Design the frame inside the right rubber track of a model excavator. x runs forward from the slewing axis, z up from the floor, y from the belt's middle plane towards the machine; mm.

- Lower wheels: 14 across, x ±15 and ±45, z 11.5. Upper: 11 across, x −20 and 28, z 38. All have rims 5 wide, which run between the belt's guide horns, and slimmer hubs 12 wide, on 3 mm axles.
- Sprocket: x −80, z 22.5, on a 20 × 27 × 4 bearing centred on y 0. Its gearmotor, 12 × 10 × 29, goes inside, front face at y −6. A cap holds it from behind, with one 2.2 tapping screw at x −66, z 22.5.
- Idler fork: stem 8 square at z 24.8, rear end x 38, yoke face x 60. It slides 3 back and 2.5 forward on a spring, 8 across and 28 long, 37 N. A 3 × 18 cross pin at x 46 limits it.
- Chassis: side face y 10, underside z 17.5, M3 threads at x −30, 0, 30, y 21.

Belt: 32 wide, inner faces z 4.5 and, over the upper wheels, 43.5. Guide horns stand 2.5 in from these faces, 3 to 5.4 either side of the middle. Peak pull 31 N; weight 23 N. Sand; ten a year.

The frame must hold six wheels, a sliding idler and a motor within the belt. A PETG print, standing upright, makes all of it in one piece; the bearing seat is then milled and the axle seats reamed.

The beam is 20 mm wide, from z 8 to 32. A 12.6 mm slot from below takes the lower wheels with 0.3 mm play a side. Their axle holes, 2.97 mm, are bored from the inner side and stop short of the outer face, so these axles can't work outwards.

An 8.6 mm square channel guides the stem and houses the spring. The beam ends at x 57, so the yoke strikes it after 3 mm of recoil. The cross pin's slot ends the forward travel after 2.5 mm.

At the rear an arm carries a 20.07 mm seat pressed into the bearing's bore, with the motor's pocket inside. The belt's pull thus goes into the frame, not the motor's shaft. The pocket's roof slopes so that it prints. Three tabs, 9.5 mm thick, sink the screw heads.

The model, in FreeCAD:

```python
"""Right track frame."""

import math
import FreeCAD as App
import Part
from FreeCAD import Vector

PIN = 3                                   # wheel axles and the idler fork's cross pin
PIN_SEAT = 2.97                           # reamed, grips a pin
SIDE_PLAY = 0.3
M3_CLEAR = 3.4
SMALL_PILOT = 1.7
HEAD_SINK_D = 6.4
TRACK_Y = 64
SPROCKET_X = -80
WHEEL_R = 18
BELT = 2.5
LUG = 2
WHEEL_Z = WHEEL_R + BELT + LUG
HUB_W = 12
ROLLER_XS, ROLLER_D = (-45, -15, 15, 45), 14
ROLLER_Z = BELT + LUG + ROLLER_D / 2
CARRIER_XS = (-20, 28)
CARRIER_Z = 38
AXLE_L = 18
FRAME_TAIL, FRAME_END, FRAME_HALF, FRAME_BOTTOM, FRAME_TOP = -62, 57, 10, 8, 32
TAB_XS, TAB_SCREW_Y, TAB_SINK = (-30, 0, 30), 43, 3.2
STEM, STEM_Z, STEM_END, STOP_PIN_X = 8, 24.8, 38, 46
RECOIL, TAKE_UP = 3, 2.5                  # the idler gives way to a stone, and follows the belt as it wears
SPRING_FITTED = 28
HOLDER_BACK, HOLDER_FACE, HOLDER_D, HOLDER_END, LOCK_SCREW_X = -16, -6.5, 24, -50, 14    # the frame's arm to the final drive
TRACK_MOTOR_W = 12
TRACK_MOTOR_H = 10
TRACK_MOTOR_FACE = 6
SPROCKET_BEARING = (20, 27, 4)            # 6704
BEARING_PRESS = 0.07
CHASSIS_BOTTOM = 17.5
XZ = App.Rotation(Vector(1, 0, 0), 90)
YZ = App.Rotation(Vector(1, 1, 1), 120)


def outline(points):
    """A flat shape through (x, y) corners; a third number rounds that corner."""
    corners = []
    for i, (x, y, *radius) in enumerate(points):
        p = Vector(x, y, 0)
        if radius:
            r = radius[0]
            before, after = points[i - 1], points[(i + 1) % len(points)]
            a = (Vector(before[0], before[1], 0) - p).normalize()
            b = (Vector(after[0], after[1], 0) - p).normalize()
            half = a.getAngle(b) / 2
            t = r / math.tan(half)
            middle = p + (a + b).normalize() * (r / math.sin(half) - r)
            corners.append((p + a * t, middle, p + b * t))
        else:
            corners.append((p, None, p))
    edges = []
    for i, (start, middle, end) in enumerate(corners):
        edges.append(Part.LineSegment(corners[i - 1][2], start).toShape())
        if middle is not None:
            edges.append(Part.Arc(start, middle, end).toShape())
    return Part.Face(Part.Wire(edges))


def plate(points, z0, z1):
    face = outline(points)
    face.Placement = App.Placement(Vector(0, 0, z0), App.Rotation())
    return face.extrude(Vector(0, 0, z1 - z0))


def cheek(points, y0, y1):
    """An (x, z) outline from y0 to y1."""
    face = outline(points)
    face.Placement = App.Placement(Vector(0, y0, 0), XZ)
    return face.extrude(Vector(0, y1 - y0, 0))


def beam(points, x0, x1):
    """A (y, z) outline from x0 to x1."""
    face = outline(points)
    face.Placement = App.Placement(Vector(x0, 0, 0), YZ)
    return face.extrude(Vector(x1 - x0, 0, 0))


def block(x0, x1, y0, y1, z0, z1):
    return Part.makeBox(x1 - x0, y1 - y0, z1 - z0, Vector(x0, y0, z0))


def posts(points, d, z0, z1):
    """Upright bosses or holes."""
    return [Part.makeCylinder(d / 2, z1 - z0, Vector(x, y, z0)) for x, y in points]


def across(points, d, y0, y1):
    """Bosses or holes along y at (x, z)."""
    return [Part.makeCylinder(d / 2, y1 - y0, Vector(x, y0, z), Vector(0, 1, 0)) for x, z in points]


def make_left_track_frame():
    inner, wheel_room, sprocket = -FRAME_HALF, HUB_W / 2 + SIDE_PLAY, [(SPROCKET_X, WHEEL_Z)]
    bore, _, width = SPROCKET_BEARING
    nose = TRACK_MOTOR_FACE + 1.5
    frame = beam([(inner, FRAME_BOTTOM), (FRAME_HALF, FRAME_BOTTOM), (FRAME_HALF, 28), (5, FRAME_TOP), (inner, FRAME_TOP)], FRAME_TAIL, FRAME_END)
    frame = frame.cut(across(sprocket, 2 * (WHEEL_R + BELT + 1), inner, FRAME_HALF))
    frame = frame.fuse(cheek([(SPROCKET_X, WHEEL_Z - HOLDER_D / 2), (FRAME_TAIL, FRAME_BOTTOM), (HOLDER_END, FRAME_BOTTOM), (HOLDER_END, FRAME_TOP),
                              (FRAME_TAIL, FRAME_TOP), (SPROCKET_X, WHEEL_Z + HOLDER_D / 2)], HOLDER_BACK, HOLDER_FACE))
    frame = frame.fuse(across(sprocket, HOLDER_D, HOLDER_BACK, HOLDER_FACE))
    frame = frame.fuse(across(sprocket, bore + 2.4, HOLDER_FACE, -width / 2))
    seat = across(sprocket, bore + BEARING_PRESS, -width / 2, nose)[0]       # seat of bearing 6704
    seat = seat.makeChamfer(0.5, [e for e in seat.Edges if e.CenterOfMass.y > nose - 0.01])
    frame = frame.fuse(seat)
    w, h = TRACK_MOTOR_W / 2 + 0.15, TRACK_MOTOR_H / 2 + 0.15
    pocket = [(-w, -h), (w, -h), (w, h), (w - 2, h + 2), (2 - w, h + 2), (-w, h)]      # for a 12 mm micro gearmotor, with a roof that prints
    frame = frame.cut(cheek([(SPROCKET_X + x, WHEEL_Z + z) for x, z in pocket], HOLDER_BACK, TRACK_MOTOR_FACE))
    frame = frame.cut(across(sprocket, 4.6, 0, nose))
    frame = frame.cut(across([(SPROCKET_X + LOCK_SCREW_X, WHEEL_Z)], SMALL_PILOT, HOLDER_BACK, inner))
    frame = frame.fuse(beam([(FRAME_HALF, 10.5), (FRAME_HALF + 1, 11.5), (FRAME_HALF + 1, 27.5), (FRAME_HALF, 27.5)], 13, 55))     # tensioner cover
    rims = []
    for inset in (0, 0.5):
        r = 2 - inset
        rim = outline([(14.5 + inset, 12.7 + inset, r), (53.5 - inset, 12.7 + inset, r),
                       (53.5 - inset, 26.8 - inset, r), (14.5 + inset, 26.8 - inset, r)]).OuterWire
        rim.Placement = App.Placement(Vector(0, FRAME_HALF + 1 - inset, 0), XZ)
        rims.append(rim)
    frame = frame.cut(Part.makeLoft(rims, True, True))                  # inside its rim
    frame = frame.fuse(beam([(FRAME_HALF, 19), (FRAME_HALF + 4.5, 23.5), (FRAME_HALF + 4.5, 25), (FRAME_HALF, 25)], 9, 23))    # step
    for x in CARRIER_XS:
        for y in (wheel_room, -AXLE_L / 2):
            frame = frame.fuse(cheek([(x - 8, 28), (x + 8, 28), (x + 3.5, CARRIER_Z + 4, 3), (x - 3.5, CARRIER_Z + 4, 3)],
                                     y, y + AXLE_L / 2 - wheel_room))
        frame = frame.fuse(block(x - 6.5, x + 6.5, 0, wheel_room, 29, FRAME_TOP))
    for x in TAB_XS:
        frame = frame.fuse(plate([(x - 7, inner), (x - 7, inner - 16, 4), (x + 7, inner - 16, 4), (x + 7, inner)], FRAME_BOTTOM, CHASSIS_BOTTOM))
    frame = frame.removeSplitter()
    screws = [(x, TAB_SCREW_Y - TRACK_Y) for x in TAB_XS]
    frame = frame.cut(posts(screws, M3_CLEAR, FRAME_BOTTOM, CHASSIS_BOTTOM))
    frame = frame.cut(posts(screws, HEAD_SINK_D, FRAME_BOTTOM, FRAME_BOTTOM + TAB_SINK))
    frame = frame.cut(block(3 - FRAME_END, FRAME_END - 3, -wheel_room, wheel_room, FRAME_BOTTOM, ROLLER_Z + ROLLER_D / 2 + 0.5))
    room = STEM / 2 + SIDE_PLAY
    frame = frame.cut(block(STEM_END - SPRING_FITTED, FRAME_END, -room, room, STEM_Z - room, STEM_Z + room))
    frame = frame.cut(block(STOP_PIN_X - RECOIL - PIN, STOP_PIN_X + TAKE_UP + PIN / 2, inner, AXLE_L / 2 + SIDE_PLAY, STEM_Z - PIN / 2 - SIDE_PLAY,
                            STEM_Z + PIN / 2 + SIDE_PLAY))     # slot of the stop pin
    frame = frame.cut(block(STOP_PIN_X - RECOIL - PIN, STOP_PIN_X + PIN / 2, 0, FRAME_HALF + 1, STEM_Z - 1.8, STEM_Z))       # a punch reaches it through the cover
    frame = frame.cut(across([(x, ROLLER_Z) for x in ROLLER_XS], PIN_SEAT, inner, inner + AXLE_L + 0.5))
    frame = frame.cut(across([(x, CARRIER_Z) for x in CARRIER_XS], PIN_SEAT, inner, FRAME_HALF))
    return frame.removeSplitter()


result = make_left_track_frame().mirror(Vector(0, 0, 0), Vector(0, 1, 0))
Part.show(result)
```
